Joining the two leaves of a cabinet hinge, this part passes through three brass knuckles with a 3.31 mm bore, 3.29 mm once plated, in a barrel 63.5 mm long. Measured from the barrel's middle, the foot of an ornamental tip stands at 31.9 mm on each side. Each tip has a hole 3.3 mm across and 2.5 mm deep with a 118 degree conical floor, then a 2.7 mm relief to 4.0 mm and an M2.5 thread to 8.6 mm, all from its foot. The tips must tighten without pinching the barrel, and one must come off so that the door can be removed. The centre knuckle pulls sideways with 40 N, and a hand may push a tip with 60 N, 13.3 mm from its foot. It works oiled in steamy rooms for 100,000 openings; 60,000 are needed a year.

The tips need something to tighten against other than the barrel, so the pin has a shoulder at each end, 34.44 mm from the middle. Seated there, the tips stand 63.8 mm apart and leave 0.3 mm of float.

The body is 3.175 mm stainless 304 wire, a stock size with 0.115 mm of play in the plated bore. It resists steam and runs well on brass. Shear is slight: 40 N over two joints of 7.9 mm² is 2.5 MPa.

A header extrudes each end to a 5.3 mm stud, and 4.3 mm of M2.5 thread is rolled on it. The thread starts inside the tip's relief and ends 0.8 mm short of the tapped depth, so the coned shoulder seats first.

The stud is the weak place. Without help from the seat, 60 N on a tip would put about 800 MPa in the root of its thread, 1.95 mm across, so that load needs a test.

CAD program (FreeCAD, mm):

```python
"""Pin."""

from math import radians, tan

import FreeCAD as App
import Part
from FreeCAD import Vector

HEIGHT = 63.5
PIN_D = 3.175  # 1/8 inch wire, a running fit in the curls
PIN_FLOAT = 0.3  # end play between barrel and finials, so that they never pinch the knuckles
THREAD_D, THREAD_PITCH = 2.5, 0.45  # M2.5 (ISO 261)
THREAD_L = 4.3
BLANK_D = THREAD_D - 0.65 * THREAD_PITCH  # under the rolled thread
STUD_L = 5.3  # from the shoulder to the tip
PIN_CHAMFER = 0.3
POINT_ANGLE = 118  # of the drills, and so of the seat and the shoulder on it
SOCKET_D, SOCKET_L = 3.3, 2.5  # takes the pin's full section, with room for the plating


def point_length(diameter):
    """Height of a drill's cone."""
    return diameter / 2 / tan(radians(POINT_ANGLE / 2))


FINIAL_Y = (HEIGHT + PIN_FLOAT) / 2
SHOULDER_Y = FINIAL_Y + SOCKET_L + point_length(SOCKET_D - PIN_D)
TIP_Y = SHOULDER_Y + STUD_L

half = [
    (PIN_D / 2, SHOULDER_Y),
    (BLANK_D / 2, SHOULDER_Y + point_length(PIN_D - BLANK_D)),
    (BLANK_D / 2, TIP_Y - THREAD_L),
    (THREAD_D / 2, TIP_Y - THREAD_L),
    (THREAD_D / 2, TIP_Y - PIN_CHAMFER),
    (THREAD_D / 2 - PIN_CHAMFER, TIP_Y),
    (0, TIP_Y),
]

outline = half + [(x, -y) for x, y in reversed(half)]
points = [Vector(x, 0, y) for x, y in outline]
profile = Part.Face(Part.makePolygon(points + points[:1]))
pin = profile.revolve(Vector(0, 0, 0), Vector(0, 0, 1), 360)

result = pin
Part.show(result)
```
